Design the blade for the clockwise rotors (seen from above) of a 95 g toy quadcopter. Datum: the blade's pivot axis, at the underside of its root.

- Two blades per rotor, each on a 2.5 mm pin standing 5.9 mm from the rotor's axis.
- The root lies in a gap 2.2 mm high between hub and cap. A block on the hub, 6.2 mm wide, has its face 3.07 mm from the pivot. The blade must swing freely by 90° to either side for stowing.
- Each blade lifts 0.12 N in hover at about 6,000 rpm; top speed is 8,250 rpm.
- The aircraft's body stands 53 mm from the rotor's axis. The arm's top is 5.7 mm below the datum, but 5.4 mm within 9.1 mm of the rotor's axis, and only 4.1 mm within 7.5 mm.
- It will hit fingers, furniture and floors, and must bend before it breaks.
- 1,200,000 a year.

Impact decides the material. Polypropylene bends where a stiffer plastic would chip, and it moulds well in thin sections.

The blade is 45 mm long from its pivot, so the tip runs at 50.9 mm radius, 2 mm short of the body. It is 12 mm wide near the root and under 8 mm towards the tip. Its pitch falls from 26° to about 14°, because the outer part moves faster. The lowest edge, 12 mm out from the pivot, hangs 4.1 mm below the datum and clears the arm both in flight and stowed.

The root is 2 mm thick, which leaves 0.2 mm in the gap, and its bore is 2.7 mm for a free swing. Its rounded end has a radius of 2.8 mm and passes the hub's block.

At top speed a blade of about 0.39 g pulls 7.2 N. The two sides of the bore, 1.45 x 2 mm each, carry it at 1.2 MPa. The edges are blunt, 0.72 mm thick, which helps both filling and fingers.

CAD program (CadQuery, mm):

```python
"""Blade B."""

import cadquery as cq

PIN_D = 2.5
PIN_PLAY = 0.2
ROOT_R = 2.8
ROOT_THICK = 2
BLADE_LENGTH = 45
BLADE_LAND = 0.72
BLADE_ROWS = [  # distance from the pivot, leading y, trailing y, leading z, trailing z, camber, thickness; blade B mirrors y
    (3.8, 3.7, -3.9, 1.3, -0.1, 0.2, 1.2), (8, 4.85, -6.1, 1.85, -2.55, 0.6, 1.1), (12.2, 5, -7.1, 2.2, -3.7, 0.8, 1), (16.4, 4.85, -6.95, 2, -3.35, 0.8, 0.95),
    (20.6, 4.65, -6.55, 1.9, -2.85, 0.75, 0.9), (24.8, 4.45, -6.1, 1.8, -2.35, 0.7, 0.9), (29, 4.25, -5.6, 1.7, -1.9, 0.65, 0.9), (33.2, 4.05, -5.1, 1.6, -1.5, 0.6, 0.85),
    (37.4, 3.85, -4.6, 1.5, -1.1, 0.5, 0.85), (41.6, 3.65, -4.05, 1.4, -0.75, 0.45, 0.8), (45.8, 3.45, -3.5, 1.3, -0.4, 0.4, 0.8)]


def blade_section(x, lead_y, trail_y, lead_z, trail_z, camber, thick):
    """A cambered plate with blunt edges."""
    mid_y, mid_z = (lead_y + trail_y) / 2, (lead_z + trail_z) / 2 + camber
    return (
        cq.Workplane("YZ", origin=(x, 0, 0))
        .moveTo(lead_y, lead_z + BLADE_LAND / 2)
        .threePointArc((mid_y, mid_z + thick / 2), (trail_y, trail_z + BLADE_LAND / 2))
        .lineTo(trail_y, trail_z - BLADE_LAND / 2)
        .threePointArc((mid_y, mid_z - thick / 2), (lead_y, lead_z - BLADE_LAND / 2))
        .close()
        .val()
    )


def make_blade_a():
    root = (
        cq.Workplane("XY")
        .moveTo(0, -ROOT_R)
        .lineTo(4.6, -ROOT_R)
        .lineTo(9, -1.5)
        .lineTo(9, 1.5)
        .lineTo(4.6, ROOT_R)
        .lineTo(0, ROOT_R)
        .threePointArc((-ROOT_R, 0), (0, -ROOT_R))
        .close()
        .extrude(ROOT_THICK)
        .edges(cq.selectors.BoxSelector((4.5, -3, -1), (4.7, 3, 3)))
        .fillet(4)
        .edges("|Z and >X")
        .fillet(1.7)
    )
    recess = (
        root.faces(">Z")
        .wires()
        .toPending()
        .offset2D(-0.8)
        .extrude(-0.5, combine=False)
        .intersect(cq.Workplane("XY", origin=(3.2, 0, 0)).box(8.8, 10, 3, centered=(False, True, False)))
    )
    outline = (
        cq.Workplane("XY")
        .polyline([(0, -12), (37, -12), (BLADE_LENGTH, -3), (BLADE_LENGTH, 3), (37, 12), (0, 12)])
        .close()
        .extrude(6, both=True)
        .edges("|Z and >X")
        .fillet(2)
    )
    pin_hole = cq.Workplane("XY").circle((PIN_D + PIN_PLAY) / 2).extrude(ROOT_THICK)
    return (
        cq.Workplane(obj=cq.Solid.makeLoft([blade_section(*row) for row in BLADE_ROWS]))
        .intersect(outline)
        .union(root)
        .cut(recess)
        .cut(pin_hole)
    )


def make_blade_b():
    return make_blade_a().mirror("XZ")


result = make_blade_b()
```
